A robot vacuum cleaner nudges furniture with a hard plastic bumper. This part softens the contact and keeps the bumper from marking varnish.

- Datum: the foremost point of the bumper's face, at the middle height of the seat. The face curves back through 9 mm at 54 mm to either side and 38 mm at 101 mm, and leans back 1° upward.
- Seat: a level groove with round ends, 144.2 x 11.7 mm and 0.7 mm deep, centred on the datum.
- Four 3 mm holes pass through the 2 mm bumper wall on the groove's centre line, at 17 and 50 mm to either side.
- Behind the wall, 2 mm is free until the bumper has tripped its switches.
- It may stand at most 2 mm proud of the face.
- Blows: 1.6 kg at 0.3 m/s, many times a day.
- It must not peel when it rubs along a wall.
- 50,000 a year.

Each blow carries 0.5 x 1.6 x 0.3² = 0.07 J, which a thin layer of rubber can take. The strip is pressed to the bumper's curve, because a flat strip bent into the groove would keep pulling at its ends.

It is 144 mm long and, with 0.5° of draft toward the front, 11.4 mm high near the ends and 11.1 mm in the middle, leaving 0.1 to 0.3 mm all round in the groove. It stands 1.4 mm proud and sits 0.65 mm deep, about 2 mm of rubber in all. The last 0.05 mm of the groove's depth is for adhesive.

Four 2.9 mm pegs on the back enter the holes. They place the strip while the adhesive sets, and resist it sliding along the groove. They end 1 mm behind the wall, inside the free space; their soft ends meet the body only in the last 0.5 mm of the bumper's 4 mm travel. The front edges are rounded by 1.2 mm, so a wall that rubs along the strip finds no edge to lift.

The part in build123d (millimetres):

```python
"""Bumper strip, where it sits on the robot: the nose points to -y, z is up, and the brief's datum is at (0, -138.7, 41.5)."""

import functools
import math
from build123d import *

WALL = 2
DRAFT = 1
RIM_Z = 25
SKIRT = [(0, -139), (54, -130), (101, -101), (133.5, -55.5), (143.5, 0), (136, 52), (127, 97), (107.5, 128), (65, 141.5), (0, 147)]
STRIP_W, STRIP_H, STRIP_Z, STRIP_PROUD, STRIP_SEAT, STRIP_PEGS = 144, 11.5, 41.5, 1.4, 0.7, [(50, 41.5), (17, 41.5)]


def paired(*points):
    """Each point and its mirror image on the robot's right."""
    return [(side * p[0], *p[1:]) for p in points for side in (1, -1)]


def discs(points, d, plane=Plane.XY):
    with BuildSketch(plane) as sketch:
        with Locations(*[p[:2] for p in points]):
            Circle(d / 2)
    return sketch.sketch


def ring(half, z, width, nose, tail):
    """The closed symmetric spline through a half outline, stretched to that half width, nose and tail."""
    wide, front, back = max(x for x, _ in half), half[0][1], half[-1][1]
    whole = half + [(-x, y) for x, y in half[-2:0:-1]]
    steps = [math.dist(a, b) for a, b in zip(whole, whole[1:] + whole[:1])]
    points = [Vector(x * width / wide, nose + (y - front) * (tail - nose) / (back - front), z) for x, y in whole]
    return Wire([Edge.make_spline(points, periodic=True, parameters=[sum(steps[:k]) for k in range(len(steps) + 1)])])


def skirt_line(inset, z):
    inset += (z - RIM_Z) * math.tan(math.radians(DRAFT))
    return ring(SKIRT, z, max(x for x, _ in SKIRT) - inset, SKIRT[0][1] + inset, SKIRT[-1][1] - inset)


@functools.cache
def skirt(inset, foot=RIM_Z):
    return Solid.make_loft([skirt_line(inset, foot), skirt_line(inset, 82)], ruled=True)


def ahead(y):
    """A plane across the robot at y that faces the nose; its axes are x and z."""
    return Plane.XZ.offset(-y)


def strip_zone(grow, draft):
    with BuildPart() as zone:
        with BuildSketch():
            SlotOverall(STRIP_W + 2 * grow, STRIP_H + 2 * grow)
        extrude(amount=26, taper=draft)
    return ahead(-116).location * Pos(0, STRIP_Z) * zone.part


@functools.cache
def make_bumper_strip():
    with BuildPart() as strip:
        add(strip_zone(0, 0.5))
        add(skirt(-STRIP_PROUD), mode=Mode.INTERSECT)
        front = [face for face in strip.faces().filter_by(GeomType.BSPLINE) if face.normal_at().Y < -0.5]
        fillet([edge for face in front for edge in face.edges() if abs(edge.center().X) > 1 or edge.length > STRIP_H + 1], STRIP_PROUD - 0.2)
        with BuildPart(mode=Mode.SUBTRACT):
            add(skirt(STRIP_SEAT - 0.05))
            with BuildPart(mode=Mode.SUBTRACT):  # locating pegs
                extrude(discs(paired(*STRIP_PEGS), 2.9, ahead(-120)), 22)
                add(skirt(WALL + 1), mode=Mode.SUBTRACT)
    return strip.part


result = make_bumper_strip()
```
